The wearer of a powered walking suit steers it from a small box on her left shoulder pad. This part is the box's body, under a screwed lid. Datum: the stop button's axis, at the level of the fastening tape's outer face; x up the pad, y across, z outward, in mm.

- The pad is 54 wide. A strip of tape, 50 × 25 and 1 thick, holds the box on it, from x 1 to x 51.
- Lid: 3 thick, drawn round a circle of R17 at x −7 and one of R13 at x 63; 2.2 mm screws at x −17 and 67.
- Stop button: 12 diameter, reaching 10 below the lid, with wires beneath. It is struck with the flat of the hand.
- Key board: 50 × 20 × 1.6, centred at x 37; 2.2 mm screws at x 16.5, y −6.5 and x 54.5, y 6.5. Its caps stand 11.3 over the board, and should stand about 1 above the lid.
- Lead: 3.5 diameter, at the upper end, y −6, with its plug already on.
- Sweat and light rain; 150 a year.

Height comes first. The stop reaches 10 mm below the lid and needs room for wires, so the case is 15 mm high with a 1.6 mm floor, which leaves 3.4 mm under the button. With the board held 6 mm above the tape, its keys stand 0.9 mm above the lid.

The outline follows the lid, and a flange 1 mm thick spreads 4 mm beyond it, to steady the box on the soft pad when the stop is struck. At 42 mm it still fits the pad's width. But the tape ends 1 mm short of the stop's axis, so a blow can tip the box by about 2°, until the flange's lower end, 29 mm from the tape, comes down 1 mm on to the pad. The tape must be 80 mm long, from x −20 to x 60, to lie under both stop and keys. This is asked of the tape's designer; the case's flat underside has room for it, and the model below doesn't include it.

Laser-sintered PA12 makes walls, posts and flange in one piece and holds thread-forming screws in 1.7 mm pilots. The board's posts are so short that pilots 7 mm deep, like those for the lid, would break through the floor, a way in for sweat that the screws only partly fill. So these two pilots are 5.2 mm deep: the 6.5 mm screws reach 4.9 mm past the 1.6 mm board, and 0.8 mm of floor stays closed.

The lead's groove is open toward the lid, so the lead is laid in with its plug on. It stands 0.45 mm proud, and the lid clamps it.

The model, in FreeCAD:

```python
"""Control case. Here x starts at the wall's lower end, so the stop button's axis is at x 24; z starts at the tape's outer face."""

import math
import FreeCAD as App
import Part
from FreeCAD import Vector

CONTROL_L = 100
CONTROL_W = (34, 26)
CONTROL_H = 15
CONTROL_WALL = 1.6
CONTROL_SCREWS = (7, 91)
KEY_BOARD_X = 61
KEY_BOARD_Z = 6
KEY_HOLES = ((-20.5, -6.5), (17.5, 6.5))
LEAD_D, LEAD_SINK = 3.5, 1.3  # a lead lies in an open groove, and the lid squeezes it by 0.45


def block(place, xs, ys, zs, radius):
    """A block between the given limits, its upright edges rounded."""
    box = Part.makeBox(xs[1] - xs[0], ys[1] - ys[0], zs[1] - zs[0], Vector(xs[0], ys[0], zs[0]))
    upright = [e for e in box.Edges if abs(e.Vertexes[0].Z - e.Vertexes[1].Z) > 1e-6]
    return box.makeFillet(radius, upright).transformed(place.toMatrix())


def peg(places, d, zs):
    """A round boss or hole along each place's z."""
    return [Part.makeCylinder(d / 2, zs[1] - zs[0], place + Vector(0, 0, zs[0])) for place in places]


def both(size):
    return -size / 2, size / 2


def lead_groove(place, reach):
    """Open toward the lid, so that a lead is laid in with its plug on."""
    return block(place, (-2 * LEAD_D, LEAD_D / 2), both(LEAD_D + 0.3), reach, LEAD_D / 2)


def control_outline(inset, z=0):
    """A drop: wide round the stop button, narrow toward the shoulder."""
    a, b = CONTROL_W[0] / 2, CONTROL_W[1] / 2
    lean = math.acos((a - b) / (CONTROL_L - a - b))

    def point(x, radius, angle):
        return Vector(x + radius * math.cos(angle), radius * math.sin(angle), z)

    low = [point(a, a - inset, angle) for angle in (lean, math.pi, -lean)]
    high = [point(CONTROL_L - b, b - inset, angle) for angle in (-lean, 0, lean)]
    edges = [
        Part.Arc(*low).toShape(),
        Part.LineSegment(low[2], high[0]).toShape(),
        Part.Arc(*high).toShape(),
        Part.LineSegment(high[2], low[0]).toShape(),
    ]
    return Part.Face(Part.Wire(edges))


CONTROL_LEAD = App.Placement(Vector(CONTROL_L, -6, CONTROL_H - LEAD_SINK), App.Rotation(Vector(0, 1, 0), 90))

part = control_outline(0).extrude(Vector(0, 0, CONTROL_H))
part = part.fuse(control_outline(-4).extrude(Vector(0, 0, 1))).removeSplitter()  # flange
part = part.cut(control_outline(CONTROL_WALL, CONTROL_WALL).extrude(Vector(0, 0, CONTROL_H)))
for places, top in (
    ([Vector(x, 0, 0) for x in CONTROL_SCREWS], CONTROL_H),
    ([Vector(KEY_BOARD_X + x, y, 0) for x, y in KEY_HOLES], KEY_BOARD_Z),
):
    part = part.fuse(peg(places, 5.5, (1, top))).removeSplitter()
    part = part.cut(peg(places, 1.7, (max(top - 7, CONTROL_WALL / 2), top)))  # half the floor stays closed under the board's screws
part = part.cut(lead_groove(CONTROL_LEAD, (-8, 1)))

result = part
Part.show(result)
```
